This piece closes a servo motor's rear and carries its rear bearing and feedback. Datum: housing joint, z rearward, y up.

- Housing: 171 mm bore, 7.5 deep; M8 at (78, 57.5), (-57.5, 78), (-78, -57.5), (57.5, -78).
- Bearing 30 x 62 x 16 at z -4 to 12, free to slide 0.3 mm; behind it a spring 3 mm high, 52 mm inside, 170 N.
- Shaft beyond: 25 mm, with a 36 mm hub already on it when this piece goes on.
- Tachometer carrier: 94 mm flange seated at z 21, 66 mm pilot 1.8 long, three M4 on 83 mm, one at the top.
- Rear cover: joint at z 63, 124 mm spigot 7 long, four M5 on 108 mm at 45°, threads from z 55.5.
- Signal receptacle on top: z 35, seat 68.5 above the axis, 19 mm hole, M2.5 on a 19.8 mm square.

Radial load 300 N; 100 °C; coolant jets. 3,000 yearly.

Bearing, carrier and cover must share one axis, so one casting holds all three seats. It is die-cast in A380, since 3,000 a year pay for the die, and turned on both sides.

The load is small; heat matters more. Over 80 K the aluminium bore outgrows the bearing by about 0.05 mm, and the outer ring could creep. The 62.02 mm seat therefore has a groove for a 2 mm O-ring, which holds the ring and still lets it slide.

The bearing sits in a 72 mm boss reaching into the motor, tied by six ribs to the hub wall. The partition is 4.5 mm thick, raised to 5.5 mm where the carrier sits, and 4 mm behind the spring. The rim is 6 mm thick, with four 10 mm ears under the M8 heads.

The 170.92 mm front spigot has an O-ring groove against coolant. The cover's bore has a 20° lead-in for its ring. Two cast notches let a screwdriver part that joint. They start 63.2 mm from the axis, which leaves the lead-in whole: its mouth is at 62.7 mm. Notches from 57 mm would cut away the outer 1.3 mm of the 1.8 mm lead-in: there the ring, 125 mm outside, would meet an edge at 124.4 mm, which can nick it and let coolant in. Their inner ends are square, with 1 mm corners, so that a 5 mm blade gets 1.2 mm under the cover's 129.5 mm rim; with round ends it would get only 0.2 mm under. The receptacle gets a milled pad.

The part in CadQuery (millimetres):

```python
"""Rear shield."""

import math
import cadquery as cq

STOCK, WEB = 0.5, 1.5  # machining stock on die castings, and the skin that is left in cored holes
DRAFT_IN = 3
RIB_T, CORE_LEAD = 4.4, 11  # inner ribs at their root, and the depth of a cored M5 hole
EDGE = 0.5  # lead-in chamfers
SLIP = 0.08  # play of a spigot, off its diameter
SPIGOT_L, REGISTER_L = 7, 7.5
CORD, GROOVE_W, GROOVE_DEPTH, GROOVE_LAND = 2, 2.65, 1.5, 2.2  # O-rings on the spigots, squeezed 25%
RING_LEAD = (1.8, 20)  # length and angle of the lead-in that an O-ring passes, ISO 3601-2
PRY_W, PRY_DEPTH, PRY_ANGLES = 8, 1.3, (20, 250)  # two notches for a screwdriver in the rear cover's joint
TAP_DRILL = {2.5: 2.05, 3: 2.5, 4: 3.3, 5: 4.2, 6: 5, 8: 6.8, 10: 8.5}
CLEARANCE = {2.5: 2.9, 3: 3.4, 4: 4.5, 5: 5.5, 8: 9}
SIZE = 190
HALF = SIZE / 2
TIE_AT = (57.5, 78)
FLANGE_WALL = 4.5
SPIGOT_INNER_R = 80
REGISTER_D = 171
SHIELD_D, SHIELD_T, EAR_W, EAR_T = 189, 6, 16, 10
SHIELD_L, SHIELD_HUB_R = 63, (66.5, 65.2)
REAR_BEARING, REAR_BEARING_Z, FLOAT_PLAY = (30, 62, 16), -4, 0.02  # 6206
CREEP_RING_BORE = 61.5  # an O-ring in the seat, squeezed 12%, keeps the outer ring from turning and lets it slide
SPRING_H = 3
SHIELD_HOLE_R = 23
SPRING_SEAT_Z = REAR_BEARING_Z + REAR_BEARING[2] + SPRING_H
PARTITION_Z, CARRIER_PILOT_D, CARRIER_PILOT_L, TIMING_BOSS_L = 21, 66, 2, 12
SHIELD_BOSS_R, SHIELD_HOLLOW_R, SHIELD_ROOM_R, SHIELD_RIBS = 36, 62, 61, 6
TIMING_BOSS_W, PAD_CORE = 9, (22, 10)
COVER_REGISTER_D, COVER_PCD, COVER_BOSS_W, COVER_CORE = 124, 108, 11, (25.5, 6.4)
FEEDBACK_PAD_R, FEEDBACK_PAD_Z, PAD_W, PAD_DEPTH = 68.5, 35, 27, 15  # the signal receptacle's pad
CARRIER_D = 94
CARRIER_PCD = 83
TIMING_COUNT = 3
TIMING_START = 90
SIGNAL_HOLES = 19.8
SIGNAL_HOLE_D = 19
UP, DOWN = (0, 0, 1), (0, 0, -1)


def tan(angle):
    return math.tan(math.radians(angle))


def polar(r, angle):
    return r * math.cos(math.radians(angle)), r * math.sin(math.radians(angle))


def bolt_circle(pcd, count, start, z):
    return [(*polar(pcd / 2, start + k * 360 / count), z) for k in range(count)]


def four_ways(x, y, z):
    return [(x, y, z), (-y, x, z), (-x, -y, z), (y, -x, z)]


def square(pitch):
    return [(i * pitch / 2, j * pitch / 2) for i, j in ((1, 1), (-1, 1), (-1, -1), (1, -1))]


EARS = four_ways(-TIE_AT[0], TIE_AT[1], 0)
COVER_THREADS = bolt_circle(COVER_PCD, 4, 45, SHIELD_L - REGISTER_L)
TIMING_THREADS = bolt_circle(CARRIER_PCD, TIMING_COUNT, TIMING_START, PARTITION_Z - TIMING_BOSS_L)
FEEDBACK_THREADS = [(x, FEEDBACK_PAD_R, FEEDBACK_PAD_Z + dz) for x, dz in square(SIGNAL_HOLES)]


def spigot(register_d, outer_r):
    """A spigot that stands out from a joint face, from its tip to the face's rim."""
    r = (register_d - SLIP) / 2
    return [(r - EDGE, -SPIGOT_L), (r, EDGE - SPIGOT_L), (r, 0), (outer_r, 0)]


def register(d, face, depth, inner_r, way=-1, lead=0.8, angle=45):
    """A bore with a lead-in and a floor, from its mouth inward."""
    return [(d / 2 + lead * tan(angle), face), (d / 2, face + way * lead), (d / 2, face + way * depth), (inner_r, face + way * depth)]


SHIELD_SPIGOT = spigot(REGISTER_D, HALF + EAR_W)
SHIELD_BOSS_Z = REAR_BEARING_Z - 1.5
SHIELD_BEARING_BORE = register(REAR_BEARING[1] + FLOAT_PLAY, SHIELD_BOSS_Z, SPRING_SEAT_Z - SHIELD_BOSS_Z, SHIELD_HOLE_R - 1, 1)
CREEP_RING_Z = REAR_BEARING_Z + REAR_BEARING[2] / 2
CREEP_GROOVE_R = CREEP_RING_BORE / 2 + CORD
SHIELD_REGISTER = register(COVER_REGISTER_D, SHIELD_L, REGISTER_L, COVER_PCD / 2 - 8, -1, *RING_LEAD)
SHIELD_PILOT = [(CARRIER_D / 2 + 1, PARTITION_Z)] + register(CARRIER_PILOT_D, PARTITION_Z, CARRIER_PILOT_L, SHIELD_HOLE_R - 1, lead=EDGE)


def revolved(points):
    """A closed outline, turned about the axis; a third number rounds that corner."""
    wire = cq.Wire.makePolygon([cq.Vector(p[0], 0, p[1]) for p in points], close=True)
    for r, z, radius in (p for p in points if len(p) == 3):
        at = cq.Vector(r, 0, z)
        corner = min(wire.Vertices(), key=lambda v: (v.Center() - at).Length)
        wire = wire.fillet2D(radius, [corner])
    return cq.Workplane("XZ").add(wire).toPending().revolve(360, (0, 0, 0), (0, 1, 0))


def turning(contour, z):
    """What lies between a contour and the level z."""
    return revolved([*contour, (contour[-1][0], z), (contour[0][0], z)])


def boring(contour):
    """What lies between a contour and the axis."""
    return revolved([*contour, (0, contour[-1][1]), (0, contour[0][1])])


def ring(inner_r, outer_r, z0, z1):
    return revolved([(inner_r, z0), (outer_r, z0), (outer_r, z1), (inner_r, z1)])


def drill(body, at, along, d, depth):
    for p in at:
        body = body.cut(cq.Solid.makeCylinder(d / 2, depth, cq.Vector(*p), cq.Vector(*along)))
    return body


def tap(body, at, along, size, length, depth):
    body = drill(body, at, along, TAP_DRILL[size], depth)
    return drill(body, at, along, size, length)


def cored(body, at, along, depth, d):
    """Tapered leads for a hole pattern, made by pins in the die."""
    r, way = d / 2, cq.Vector(*along)
    for p in at:
        body = body.cut(cq.Solid.makeCone(r, r - 0.16 * math.sqrt(depth + STOCK), depth + STOCK, cq.Vector(*p) - way * STOCK, way))
    return body


def radial_slot(r0, r1, width, z):
    """A slot outline along x, its ends centred at r0 and r1."""
    return cq.Workplane("XY", origin=((r0 + r1) / 2, 0, z)).slot2D(r1 - r0 + width, width)


def rounded_plate(width, length, radius, at):
    return cq.Workplane("XY", origin=at).placeSketch(cq.Sketch().rect(width, length).vertices().fillet(radius))


def around(body, feature, count, start=0):
    for k in range(count):
        body = body.union(feature.rotate((0, 0, 0), (0, 0, 1), start + k * 360 / count))
    return body


def pry_notches(body, inner_r, face):
    """Cast into a rear joint face, from a square end at inner_r outward, one at the side and one near the bottom."""
    notch = rounded_plate(HALF - inner_r, PRY_W, 1, ((inner_r + HALF) / 2, 0, face + STOCK)).extrude(-PRY_DEPTH - STOCK, taper=10)
    for angle in PRY_ANGLES:
        body = body.cut(notch.rotate((0, 0, 0), (0, 0, 1), angle))
    return body


def receptacle_seat(body, r, z):
    """The milled pad of a signal receptacle, with its hole."""
    plane = cq.Plane(origin=(0, r, z), xDir=(1, 0, 0), normal=(0, 1, 0))
    body = body.cut(cq.Workplane(plane).rect(PAD_W + 4, PAD_W + 4).extrude(3))
    return body.cut(cq.Workplane(plane).circle(SIGNAL_HOLE_D / 2).extrude(-PAD_DEPTH))


def shield_casting():
    end, tip, floor = SHIELD_L + STOCK, -SPIGOT_L - STOCK, SPRING_SEAT_Z - STOCK
    bore_r, recess = REAR_BEARING[1] / 2 - STOCK, PARTITION_Z - CARRIER_PILOT_L + STOCK
    casting = revolved([
        (SHIELD_HOLE_R + 0.4, floor), (bore_r - 0.6, floor, 0.8), (bore_r + 0.2, SHIELD_BOSS_Z), (SHIELD_BOSS_R, SHIELD_BOSS_Z, 1),
        (SHIELD_BOSS_R + 1, floor + 1, 2), (SHIELD_HOLLOW_R - 0.5, floor + 1, 2), (SHIELD_HOLLOW_R + 0.4, SHIELD_T - FLANGE_WALL, 3),
        (SPIGOT_INNER_R + 0.3, SHIELD_T - FLANGE_WALL, 2), (SPIGOT_INNER_R + 0.8, tip), (REGISTER_D / 2 + STOCK, tip),
        (REGISTER_D / 2 + 0.8, -STOCK, 0.8), (SHIELD_D / 2, -STOCK), (SHIELD_D / 2 - 0.3, SHIELD_T, 1),
        (SHIELD_HUB_R[0], SHIELD_T, 4), (SHIELD_HUB_R[1], end), (SHIELD_ROOM_R + 0.6, end), (SHIELD_ROOM_R - 0.6, PARTITION_Z - 1, 2),
        (CARRIER_D / 2 + 0.6, PARTITION_Z - 1, 0.8), (CARRIER_D / 2, PARTITION_Z + STOCK), (CARRIER_PILOT_D / 2 - STOCK, PARTITION_Z + STOCK),
        (CARRIER_PILOT_D / 2 - 0.7, recess, 0.8), (SHIELD_HOLE_R, recess),
    ])
    ear_r = math.hypot(*TIE_AT)
    ear = radial_slot(ear_r - 2, ear_r, EAR_W + 0.6, -STOCK).extrude(EAR_T + STOCK, taper=2)
    casting = around(casting, ear, 4, math.degrees(math.atan2(EARS[0][1], EARS[0][0])))
    # ribs and bosses inside
    rib = radial_slot(SHIELD_BOSS_R, SHIELD_HOLLOW_R + 0.5, RIB_T, floor + 2).extrude(0.5 - floor, taper=DRAFT_IN)
    casting = around(casting, rib, SHIELD_RIBS)
    timing_boss = radial_slot(SHIELD_BOSS_R + 4, CARRIER_PCD / 2, TIMING_BOSS_W, floor + 2).extrude(
        PARTITION_Z - TIMING_BOSS_L - floor - 2, taper=DRAFT_IN)
    casting = around(casting, timing_boss, TIMING_COUNT, TIMING_START)
    boss = (
        radial_slot(COVER_PCD / 2, SHIELD_ROOM_R + 3, COVER_BOSS_W, PARTITION_Z - 2)
        .extrude(end - REGISTER_L - PARTITION_Z + 2, taper=1.4)
        .intersect(cq.Workplane("XY").circle(SHIELD_ROOM_R + 2).extrude(SHIELD_L))
    )
    casting = around(casting, boss, 4, 45)
    pad_r = FEEDBACK_PAD_R + STOCK
    pad = (
        rounded_plate(PAD_W + 1.4, 18, 2, (0, pad_r - 8.2, SHIELD_T - 1))
        .extrude(FEEDBACK_PAD_Z + PAD_W / 2 - SHIELD_T + 1, taper=1)
        .cut(cq.Workplane("XY").circle(SHIELD_ROOM_R + 2.5).extrude(SHIELD_L))
    )
    casting = casting.union(pad)
    casting = casting.cut(rounded_plate(*PAD_CORE, 2, (0, SHIELD_ROOM_R + 0.3, 1)).extrude(floor, taper=2))
    casting = pry_notches(casting, SHIELD_REGISTER[0][0] + 0.5, SHIELD_L)  # clear of the lead-in for the cover's O-ring
    casting = cored(casting, EARS, UP, EAR_T - WEB, CLEARANCE[8] - 0.3)
    casting = cored(casting, COVER_THREADS, DOWN, CORE_LEAD, TAP_DRILL[5] - 0.3)
    return cored(casting, bolt_circle(COVER_PCD, 4, 45, floor + 1), UP, *COVER_CORE)


groove_r = REGISTER_D / 2 - GROOVE_DEPTH
shield = (
    shield_casting()
    .cut(turning([(SPIGOT_INNER_R - 2, -SPIGOT_L), *SHIELD_SPIGOT], -SPIGOT_L - 2))
    .cut(ring(groove_r, groove_r + 4, -GROOVE_LAND - GROOVE_W, -GROOVE_LAND))
    .cut(boring(SHIELD_BEARING_BORE))
    .cut(ring(CREEP_GROOVE_R - 4, CREEP_GROOVE_R, CREEP_RING_Z - GROOVE_W / 2, CREEP_RING_Z + GROOVE_W / 2))
    .cut(turning([(0, SHIELD_L), (SHIELD_HUB_R[0], SHIELD_L)], SHIELD_L + 2))
    .cut(boring(SHIELD_REGISTER))
    .cut(turning(SHIELD_PILOT, PARTITION_Z + 2))
)
shield = receptacle_seat(shield, FEEDBACK_PAD_R, FEEDBACK_PAD_Z)
shield = drill(shield, EARS, UP, CLEARANCE[8], EAR_T)
shield = tap(shield, COVER_THREADS, DOWN, 5, 12, 15)
shield = tap(shield, TIMING_THREADS, UP, 4, TIMING_BOSS_L, TIMING_BOSS_L)
shield = tap(shield, FEEDBACK_THREADS, (0, -1, 0), 2.5, 5.6, 6.6)

result = shield
```
